Four corner legs of a small walking toy are swung to and fro by four toothed cranks, 800,000 a year in all. Heights are from the crank's lower seat, in mm.
- Seat: a floor with a 2.6 mm hole, 1.4 deep and open below.
- Plate above: from 2.4 to 3.6, with a 9.2 mm hole on the same axis.
- Drive: a gear of 28 teeth, module 0.4, 20°, axis 11.2 away, from 0 to 2.2. Ratio 1:1. The crank goes in first; this gear, its teeth chamfered at their lower ends, is then lowered into mesh with it.
- Leg: its upright pivot is 10.9 from the crank's axis. Its fork lies from 3.8 to 5.4 and has a radial slot 2.15 wide. The leg must swing 16° each way.
- Phase: a 1 mm gauge pin comes up through the floor 2.9 from the axis, opposite the throw, and must set the crank's angle.
- 377 rpm, greased. If a leg jams, 24 mN m.

The swing fixes the throw: 10.9 × sin 16° = 3 mm. A leg jammed in mid-swing then puts about 24 / 3 = 8 N on the crank pin, 1 mm above its root. In a 2 mm pin that is 8 / 0.785 = 10 MPa. This is low for acetal and leaves room for the higher force nearer the ends of the swing, so the pin can be moulded in one with the gear. No steel pin is needed.

Two bearings carry the crank: a 2.4 mm stub in the floor and a 9 mm journal in the plate. The journal is large enough for the crank pin to stand wholly on it.

A ring hollow from below leaves a 1.4 mm roof and a rim of about 1.5 mm under the teeth, so that the walls cool evenly. The gauge pin passes through this hollow into a 1.1 mm hole in the roof. The teeth are chamfered at their lower ends like the driving gear's. It is the driving gear's chamfer that helps it find its mesh as it is lowered; the crank, already in place, does not need its own. The gate sits on the stub's free end, where its mark touches nothing.

CAD program (build123d, mm):

```python
"""Corner crank. Its lower seat, from which the brief's heights are counted, is at z = 15.9 (gear_z)."""

import functools
import math
from build123d import *

def sin(angle):
    return math.sin(math.radians(angle))


def cos(angle):
    return math.cos(math.radians(angle))


def tan(angle):
    return math.tan(math.radians(angle))


def polar(centre, radius, angle):
    return (centre[0] + radius * cos(angle), centre[1] + radius * sin(angle))


wall = 1.2
play = 0.2                    # running clearance of mouldings
lead_in = 0.3
belly = 14.5
floor_top = belly + wall
gear_z, gear_face = floor_top + play, 2.2
gear_top = gear_z + gear_face
plate_z = gear_top + play
plate_top = plate_z + wall
module, pressure_angle, backlash = 0.4, 20, 0.1
addendum = 1.15
dedendum = 1.4
flat_teeth = 28
fork_z, fork_height = plate_top + play, 1.6
fork_top = fork_z + fork_height
stub_d = 2.4
timing_r, timing_d = 2.9, 1.1       # a hole in each crank, opposite its throw, and one under it in the belly
corner_throw, corner_journal_d, crank_pin_d = 3, 9, 2


def box_plan(x0, x1, y0, y1):
    return [(x0, y0), (x1, y0), (x1, y1), (x0, y1)]


def turned(at, profile, plane=Plane.XY, mode=Mode.ADD):
    """A profile of (radius, height) revolved about the plane's normal through at."""
    origin = plane.from_local_coords(at)
    with BuildSketch(Plane(origin, plane.x_dir, -plane.y_dir)) as half:
        Polygon(*profile, align=None)
    return revolve(half.sketch, Axis(origin, plane.z_dir), mode=mode)


def peg(at, d, start, end, taper=0, tip=0, plane=Plane.XY, mode=Mode.ADD):
    """A round boss, d across at start; tip chamfers its end."""
    r, back = d / 2 - abs(end - start) * tan(taper), math.copysign(tip, end - start)
    return turned(at, [(0, start), (d / 2, start), *([(r, end - back)] if tip else []), (r - tip, end), (0, end)], plane, mode)


def bore(at, d, start, end, taper=0, mouth=0, plane=Plane.XY):
    """A hole, d across at start; mouth chamfers it there."""
    r, into = d / 2 - abs(end - start) * tan(taper), math.copysign(mouth, end - start)
    return turned(at, [(0, start), *([(d / 2 + mouth, start)] if mouth else []), (d / 2, start + into), (r, end), (0, end)], plane, Mode.SUBTRACT)


@functools.cache
def teeth(count, shift=0.0):
    """An involute wheel's outline, with a tooth on +x."""
    pitch_r = module * count / 2
    base_r, root_r, tip_r = pitch_r * cos(pressure_angle), pitch_r - module * (dedendum - shift), pitch_r + module * (1 + 0.7 * shift if shift else addendum)
    thickness = module * (math.pi / 2 + 2 * shift * tan(pressure_angle)) - backlash / 2

    def involute(r):
        slope = math.acos(min(base_r / r, 1))
        return math.tan(slope) - slope

    def flank(r, way, at):
        return polar((0, 0), r, at + way * math.degrees(thickness / (2 * pitch_r) + involute(pitch_r) - involute(r)))

    radii, step, edges = (base_r, (base_r + tip_r) / 2, tip_r), 360 / count, []
    for at in (k * step for k in range(count)):
        edges += [Edge.make_line(flank(root_r, -1, at), flank(base_r, -1, at)), Edge.make_three_point_arc(*(flank(r, -1, at) for r in radii)),
                  Edge.make_line(flank(tip_r, -1, at), flank(tip_r, 1, at)), Edge.make_three_point_arc(*(flank(r, 1, at) for r in reversed(radii))),
                  Edge.make_line(flank(base_r, 1, at), flank(root_r, 1, at)), Edge.make_line(flank(root_r, 1, at), flank(root_r, -1, at + step))]
    return Face(Wire(edges))


AXIS = (0, 0)


def wheel(count, start, end, shift=0.0, angle=0.0, entry=lead_in):
    """entry chamfers the lower ends of the teeth."""
    outline = teeth(count, shift)
    extrude(outline.moved(Location((0, 0, start), (0, 0, angle))), amount=end - start, dir=(0, 0, 1))
    if entry:
        r = max(Vector(corner).length for corner in outline.vertices())
        turned(AXIS, [(r - entry, start), (r + 0.1, start), (r + 0.1, start + entry + 0.1)], mode=Mode.SUBTRACT)


with BuildPart() as gear:
    wheel(flat_teeth, gear_z, gear_top)
    peg(AXIS, corner_journal_d, gear_top, plate_top, tip=lead_in)
    peg((corner_throw, 0), crank_pin_d, plate_top, fork_top, tip=lead_in)
    turned(AXIS, box_plan(1.7, 3.55, gear_z, gear_top), mode=Mode.SUBTRACT)
    bore((-timing_r, 0), timing_d, gear_top, plate_top)
    peg(AXIS, stub_d, gear_z, belly + 0.1, tip=lead_in)

result = gear.part
```
